- The first gear of a servo's reduction, fixed to the motor's shaft.
- Shaft: 1.5 mm, ground to h5, ending 3.1 mm above the motor's front face. A pilot on that face stands 1 mm high.
- Drives a 49-tooth wheel at 9.0 mm centres: module 0.3, 20°, profile shift -0.4. The wheel's teeth lie 2.0 to 3.0 mm above the motor's face.
- Reduction wanted: about 4.5:1.
- Free room round the shaft: 4.7 mm across, with a roof 3.3 mm above the motor's face.
- Load: 25.5 mN m at stall, reversing; 23,400 rpm.
- The shop grinds no bore under 3 mm.
- Needed: 10,000 a year.

Eleven teeth give 49/11, or 4.45:1. At 20° so few teeth are undercut unless the profile is shifted by at least 0.36. A shift of +0.4 clears that and matches the wheel's -0.4 at 9.0 mm centres. The tips come to 4.14 mm, inside the 4.7 mm room.

There is no length for a key or a screw, so the pinion is pressed on. Its bore is 1.485 mm, 0.015 under the shaft. That needs a close bore, and one this small can't be ground after hardening. The pinion is therefore cut from bar already hardened and tempered, 42CrMo4: turned, reamed, then hobbed, with no heat treatment to move the bore. The tooth load is only 15 N (25.5 mN m / 1.65 mm), which tempered steel carries.

At 1.5 mm long it ends flush with the shaft and overlaps the 1 mm wheel on both sides. The wall under the teeth is 0.65 mm.

The part in build123d (millimetres):

```python
"""Motor pinion; z = 0 is its lower end, 1.6 mm above the motor's front face."""

import math
from collections import namedtuple
from build123d import *

Teeth = namedtuple("Teeth", "module count shift backlash angle", defaults=(20,))
MOTOR_PINION = Teeth(0.3, 11, 0.4, 0.03)
MOTOR_PINION_H = 1.5
MOTOR_PINION_PRESS = 0.015
MOTOR_SHAFT = 1.5
ON_BASE = (Align.CENTER, Align.CENTER, Align.MIN)


def tip_d(teeth):
    return teeth.module * (teeth.count + 2 + 2 * teeth.shift)


def root_d(teeth):
    return teeth.module * (teeth.count - 2.5 + 2 * teeth.shift)


def toothed(teeth, z=0, outside=None):
    """An involute outline at height z with one tooth on +x; outside cuts the tips down."""
    angle = math.radians(teeth.angle)
    base = teeth.module * teeth.count / 2 * math.cos(angle)
    root, tip = root_d(teeth) / 2, (outside or tip_d(teeth)) / 2
    thickness = math.pi / 2 + 2 * teeth.shift * math.tan(angle) - teeth.backlash / teeth.module

    def flank_point(r, turn, side):
        roll = math.acos(min(base / r, 1))
        a = turn + side * (thickness / teeth.count + math.tan(angle) - angle - math.tan(roll) + roll)
        return Vector(r * math.cos(a), r * math.sin(a), z)

    foot = root + teeth.module / 4
    start, pitch, edges = max(base, foot), math.tau / teeth.count, []
    radii = [start + (tip - start) * (k / 4) ** 1.5 for k in range(5)]
    for turn in (k * pitch for k in range(teeth.count)):
        for side in (-1, 1):
            edges.append(Edge.make_spline([flank_point(r, turn, side) for r in radii]))
            if foot < base:
                edges.append(Edge.make_line(flank_point(foot, turn, side), flank_point(base, turn, side)))
        edges.append(Edge.make_three_point_arc(flank_point(tip, turn, -1), flank_point(tip, turn, 0), flank_point(tip, turn, 1)))
        edges.append(Edge.make_three_point_arc(flank_point(foot, turn, 1), flank_point(root, turn + pitch / 2, 0), flank_point(foot, turn + pitch, -1)))
    return Face(Wire(edges))


with BuildPart() as gear:
    extrude(toothed(MOTOR_PINION), amount=MOTOR_PINION_H, dir=(0, 0, 1))
    Cylinder((MOTOR_SHAFT - MOTOR_PINION_PRESS) / 2, MOTOR_PINION_H, align=ON_BASE, mode=Mode.SUBTRACT)

result = gear.part
```
